- Holds the drive shaft of a belt-driven axis and joins it to the body's end plate.
- Datum: the shaft's axis, at the belt's middle. The end plate's face lies 43 mm in front, with M5 clearance holes and 4 mm dowels 52 apart; the screws are 32 apart in height.
- Shaft: two 6202 bearings (35 x 11), 22 to 33 mm either side of the middle. Between them turns a pulley 30 mm across and 40 long.
- One side face takes a cap, four M6 on a 49.5 mm square. The other takes a sliding motor plate: M5 at 20 in front and 27 behind, ±28.5 high, and a 6 mm pin 27 behind, pushed with 400 N.
- Sheet lids close top and bottom, four M3 each: 49 apart across, at 30 in front and 17 behind.
- Belt pull: 1,100 N toward the end plate, up to 770 N on one bearing.
- Room: a motor comes within 35.9 mm behind the axis; a load plate passes 43 mm above.
- 400 a year.

Both bearings must share one line, so I put them in a single U-shaped block and bore both seats of 35 mm in one pass. Two separate side plates would need aligning at each build.

The block is 62 wide, 76 long and 74 high, milled from 6061 bar. A pocket 42 wide and 63 deep opens toward the end plate, which leaves the pulley 1 mm at each side. The cheeks are 10 thick. At the bore each keeps 39 x 10 = 390 mm², so 770 N makes only 2 N/mm².

The seats run straight through without shoulders. The bearings stand 2 mm out of each side, where they centre the cap and guide the motor plate. The back wall is 13 mm thick; it ties the cheeks together, gives the jack pin a hole 9 mm deep, and ends 33 mm behind the axis, clear of the motor. The cheeks' ends seat on the end plate and keep the shaft square to the body; two dowel holes in them keep it level and in its place.

CAD program (FreeCAD, mm):

```python
"""Drive housing. The origin is the middle of the shaft's axis."""

import math
import FreeCAD as App
import Part
from FreeCAD import Vector

STROKE = 1050  # the axis's travel, made to order in steps of 50; this housing is the same for all
BASE_L = STROKE + 271
PITCH = {3: 0.5, 4: 0.7, 5: 0.8, 6: 1.0, 8: 1.25}
TAP_DRILL = {3: 2.5, 4: 3.3, 5: 4.2, 6: 5.0, 8: 6.8}
DOWEL_PRESS = 0.02
SEAT_LEAD_IN = 0.3
REAM_STOCK, REAM_RUN_OUT = 0.2, 1.5  # a reamed hole is drilled so much smaller, and deeper
PLATE_T = 11
HOUSING_W, HOUSING_L, HOUSING_H, SHAFT_OUT = 62, 76, 74, 43
HOUSING_X, HOUSING_Y = HOUSING_W / 2, BASE_L + PLATE_T
SHAFT_Y = HOUSING_Y + SHAFT_OUT
POCKET_W, POCKET_L = 42, 63
CHEEK_X = (HOUSING_W + POCKET_W) / 4
HOUSING_HOLES = (2 * CHEEK_X, 32)  # M5 toward the end plate
HOUSING_DOWEL_D, HOUSING_DOWEL_L = 4, 12  # ISO 2338 pins toward the end plate
HOUSING_TAP, HOUSING_REAM = {3: 7.5, 5: 12, 6: 12}, HOUSING_DOWEL_L / 2  # depths
BOLT_CIRCLE = 70  # the cap's four M6
BOLT_SQUARE = BOLT_CIRCLE * math.sin(math.radians(45))
LID_LAP = 1.5
LID_HOLES = (49, 47)
LID_Y = HOUSING_Y + HOUSING_L / 2 - LID_LAP
SHAFT_BEARING_OUTSIDE = 35  # 6202
PLATE_HOLES, PLATE_HOLES_AT = (47, 57), 3.5  # the motor plate's M5, where a key passes the belt from the motor; their middle from the drive shaft
JACK_PIN_D = 6
JACK_PIN_AT = 27
JACK_PIN_DEPTH = 9
LEFT = Vector(-1, 0, 0)
RIGHT = Vector(1, 0, 0)
BACK = Vector(0, 1, 0)
BOTH = (-1, 1)


def four(wide, long, u=0, v=0):
    """The corners of a rectangle about (u, v)."""
    return [(u + i * wide / 2, v + j * long / 2) for i in BOTH for j in BOTH]


BOLTS = four(BOLT_SQUARE, BOLT_SQUARE)
PLATE_SCREWS = four(*PLATE_HOLES, PLATE_HOLES_AT)
LID_SCREWS = four(*LID_HOLES, 0, LID_Y - SHAFT_Y)


def drill(shape, points, way, d, depth):
    return shape.cut([Part.makeCylinder(d / 2, depth, Vector(*p), way) for p in points])


def tap(shape, points, way, size, depth):
    """Threads, drilled three pitches deeper; those in the cheeks' sides come out in the pocket."""
    shape = drill(shape, points, way, TAP_DRILL[size], depth + 3 * PITCH[size])
    return drill(shape, points, way, size, depth)


def ream(shape, points, way, d, depth):
    """Blind dowel holes, with room under the reamer."""
    shape = drill(shape, points, way, round(d) - REAM_STOCK, depth + REAM_RUN_OUT)
    return drill(shape, points, way, d, depth)


housing = Part.makeBox(HOUSING_W, HOUSING_L, HOUSING_H, Vector(-HOUSING_X, -SHAFT_OUT, -HOUSING_H / 2))
pocket = Part.makeBox(POCKET_W, POCKET_L, HOUSING_H, Vector(-POCKET_W / 2, -SHAFT_OUT, -HOUSING_H / 2))
housing = housing.cut(pocket)
housing = drill(housing, [(-HOUSING_X, 0, 0)], RIGHT, SHAFT_BEARING_OUTSIDE, HOUSING_W)
seat_edges = [e for e in housing.Edges if isinstance(e.Curve, Part.Circle) and abs(e.Curve.Center.x) > HOUSING_X - 1]
housing = housing.makeChamfer(SEAT_LEAD_IN, seat_edges)
housing = tap(housing, [(HOUSING_X, y, z) for y, z in BOLTS], LEFT, 6, HOUSING_TAP[6])
housing = tap(housing, [(-HOUSING_X, y, z) for y, z in PLATE_SCREWS], RIGHT, 5, HOUSING_TAP[5])
for s in BOTH:
    housing = tap(housing, [(x, y, s * HOUSING_H / 2) for x, y in LID_SCREWS], Vector(0, 0, -s), 3, HOUSING_TAP[3])
housing = tap(housing, [(x, -SHAFT_OUT, z) for x, z in four(*HOUSING_HOLES)], BACK, 5, HOUSING_TAP[5])
housing = ream(housing, [(s * CHEEK_X, -SHAFT_OUT, 0) for s in BOTH], BACK, HOUSING_DOWEL_D - DOWEL_PRESS, HOUSING_REAM)
housing = ream(housing, [(-HOUSING_X, JACK_PIN_AT, 0)], RIGHT, JACK_PIN_D - DOWEL_PRESS, JACK_PIN_DEPTH)

result = housing
Part.show(result)
```
